A control valve's plug is moved by a thin rod through the packing. Design that rod. Heights are from its lower end, with the valve shut; it then rises 19.1 mm.

1. Plug: plain socket, 8 mm bore, 16 mm deep, with a 3 mm cross pin at 12.5 mm.
2. Guides of 8 mm bore at 37.9 to 47.9 mm and 78 to 86 mm. Play must stay near 0.04 mm.
3. PTFE packing between 64.5 and 78 mm. The packing nut's top is at 116.5 mm.
4. Actuator stem: M8 thread, 25 mm deep, its mouth at 163 mm. Under it sit a 1 mm disc and two 4 mm M8 lock nuts. For service, the actuator stem comes down 11.4 mm over the rod.
5. Push 2.1 kN; pull 3.7 kN if the plug sticks.
6. Water, glycol, steam to 160 °C.

Yearly need: 3,000.

The rod must slide in soft packing without wearing it, and stay straight in two close guides. I turn it from 316 bar and grind it to 7.96 mm, which gives the 0.04 mm of play and a fine surface under the packing.

It is 176 mm long, so 13 mm enters the actuator stem. That leaves 12 mm of the 25 mm thread free for the 11.4 mm service movement. The M8 thread runs 42 mm down from the top, to 134 mm. The lock nuts can follow the service movement, and the thread stays 17.5 mm above the packing nut.

The lower end is plain, with one 3 mm cross hole at 12.5 mm. The rod can be turned in its socket until the holes meet. That hole is the weakest section: about 26 mm² is left, and 3,700 / 26 = 142 MPa, below the yield of 316. Both ends have 0.9 mm chamfers, to enter guides and packing.

The model, in CadQuery:

```python
"""Valve stem."""

import cadquery as cq

STEM_PLAY = 0.04
WEB_TOP = 2
THROAT_D = 48
CONE_D = 46
HUB_H = 11
STEM_D = 8
SOCKET_L = 16
PIN_D = 3
PIN_Z = 7.5
STEM_TOP = 174
CONE_Z = WEB_TOP - (THROAT_D - CONE_D) / 2
SEAT_Z = CONE_Z + 2
STEM_Z = SEAT_Z + HUB_H - SOCKET_L

# Origin on the end that bears in the plug. It is plain, and turns in its socket until the pin holes meet
stem = (
    cq.Workplane("XY")
    .circle((STEM_D - STEM_PLAY) / 2)
    .extrude(STEM_TOP - STEM_Z)
    .edges("%CIRCLE")
    .chamfer(0.9)
)
pin_hole = (
    cq.Workplane("XZ", origin=(0, 0, SEAT_Z + PIN_Z - STEM_Z))
    .circle(PIN_D / 2)
    .extrude(STEM_D, both=True)
)

result = stem.cut(pin_hole)
```
